Where a quadcopter's four arms meet, each root has a square inner corner whose two faces lie 3 mm from the craft's two axes. Together they leave a cross-shaped gap, 6 mm wide. The faces run out to 12.8 mm from the centre across the craft and 16.6 along it, and each root's corner is rounded to 3 mm. The arms are 5.5 thick and are clamped between two flat plates; all of that clamp must fall on the arms. Each arm has two M3 screws 8.5 apart in 3.2 mm holes, and its motor sits 91 mm from the inner one. This piece fills the gap, so that the arms can't swing on their screws. It drops in from above after the arms, which are then only roughly in line. Yearly need: 200, as light as practical.

Without a stop, the play in the screw holes lets an arm turn by 0.2 / 8.5 rad, about 2 mm at the motor. A cross with bars 6 mm wide meets both faces of every root and takes that out.

I rout it from 5 mm phenolic laminate, which is light and stands up to the arms' push. At 5 mm it is half a millimetre thinner than the arms, so the plates never touch it from both sides and the clamp stays on the roots.

The bars are 24 mm long across the craft and 32 along it, just short of the ends of the roots' faces. Inner corners have a 2 mm radius, smaller than the roots' 3 mm, so the flat faces meet first. A 0.6 mm chamfer on one face goes in downward and draws the arms into line. There is a 4 mm hole in the middle.

CAD program (OpenSCAD, mm):

```openscad
// Key. It goes in with its chamfer downward.

$fn = 96;

KEY_T = 5;
// the four roots butt hard against this cross, whose chamfer lines them up
KEY_HALF = 3;
KEY_X = 12;
KEY_Y = 16;
KEY_LEAD = 0.6;
KEY_HOLE = 4;
KEY_R = 2;  // all corners, outer and inner
eps = 0.01;

// A bar with rounded corners and a chamfered top, x and y being half its size
module bar(x, y) {
    hull()
        for (i = [-1, 1], j = [-1, 1])
            translate([i * (x - KEY_R), j * (y - KEY_R), 0]) {
                cylinder(r = KEY_R, h = KEY_T - KEY_LEAD);
                translate([0, 0, KEY_T - KEY_LEAD])
                    cylinder(r1 = KEY_R, r2 = KEY_R - KEY_LEAD, h = KEY_LEAD);
            }
}

// Cuts an inner corner's fillet, widening at the top for the chamfer
module inner_corner() {
    rotate_extrude()
        polygon([
            [0, -eps],
            [KEY_R, -eps],
            [KEY_R, KEY_T - KEY_LEAD],
            [KEY_R + KEY_LEAD + eps, KEY_T + eps],
            [0, KEY_T + eps]
        ]);
}

// The middle of the cross, with its four inner corners
module core() {
    c = KEY_HALF + KEY_R;
    difference() {
        translate([-c, -c, 0])
            cube([2 * c, 2 * c, KEY_T]);
        for (i = [-1, 1], j = [-1, 1])
            translate([i * c, j * c, 0])
                inner_corner();
    }
}

difference() {
    union() {
        bar(KEY_HALF, KEY_Y);
        bar(KEY_X, KEY_HALF);
        core();
    }
    translate([0, 0, -eps])
        cylinder(d = KEY_HOLE, h = KEY_T + 2 * eps);
}
```
